In an air gripper, two upright plates stand on the front face of a cylinder. They are 86 long and 12 thick, with a 22 mm gap between them, and the cylinder is only 45 wide. Fingers and links swing in that gap. The part wanted here lies between cylinder and plates and closes the floor of the gap. It also covers a retaining ring, 35.7 across, in the cylinder's mouth.

From the cylinder axis:
- a boss 22 across stands 1 above the cylinder's face at the centre, and a rod 16 across slides through it;
- four M6 screws pass on a 34 square, and clamp with about 6.7 kN each;
- two neighbouring screws have hollow dowels round them, 7.98 across and 10 long, seated up to 4 deep in the cylinder and 5 in the upright plate.

Stay within 86 × 46. Workshop dust and damp. 1,200 a year.

The part is only clamped and bends under no load, so flat sheet is enough: DC01 steel, laser cut, tumbled and nickel plated against damp. At this number a press tool isn't worth buying.

Thickness follows from the dowels. Their seats take 4 + 5 = 9 of the 10 mm, so the sheet must be more than 1 mm thick or the dowels would hold the joint open. Sheet of 1.52 leaves 0.52 to spare.

The blank is 85 × 45 with 5 mm corners cut off. At 74 long it would stop 6 short of each end of the 86 mm gap, and the floor would stay open there; 85 leaves only 0.5 at each end. The centre hole is 22.3, which clears the boss and still covers the retaining ring. The screw holes are 6.6, and two of them are opened to 8.3 for the dowels. These holes all have play, because the dowels locate the upright plate directly on the cylinder; the sheet has nothing to align.

The part in OpenSCAD (millimetres):

```openscad
// Cylinder plate.

$fn = 96;

CLEARANCE = 6.6;  // M6
BOLT_SQUARE = 34;
BOSS_D = 22;
SHEET_L = 85;  // ends 0.5 short of the upright plates at each end
SHEET_W = 45;
SHEET_CORNER = 5;
SHEET_T = 1.52;
DOWEL_SEAT = 8;
SHEET_HOLE = BOSS_D + 0.3;
SHEET_DOWEL_HOLE = DOWEL_SEAT + 0.3;
BOLTS = [for (sy = [-1, 1], sx = [-1, 1]) [sx * BOLT_SQUARE / 2, sy * BOLT_SQUARE / 2]];
DOWELS = [for (p = BOLTS) if (p[1] > 0) p];  // both dowels are under the same upright plate

module blank() {
    difference() {
        hull() {
            square([SHEET_L - 2 * SHEET_CORNER, SHEET_W], center = true);
            square([SHEET_L, SHEET_W - 2 * SHEET_CORNER], center = true);
        }
        circle(d = SHEET_HOLE);
        for (p = BOLTS)
            translate(p) circle(d = CLEARANCE);
        for (p = DOWELS)
            translate(p) circle(d = SHEET_DOWEL_HOLE);
    }
}

linear_extrude(height = SHEET_T)
    blank();
```
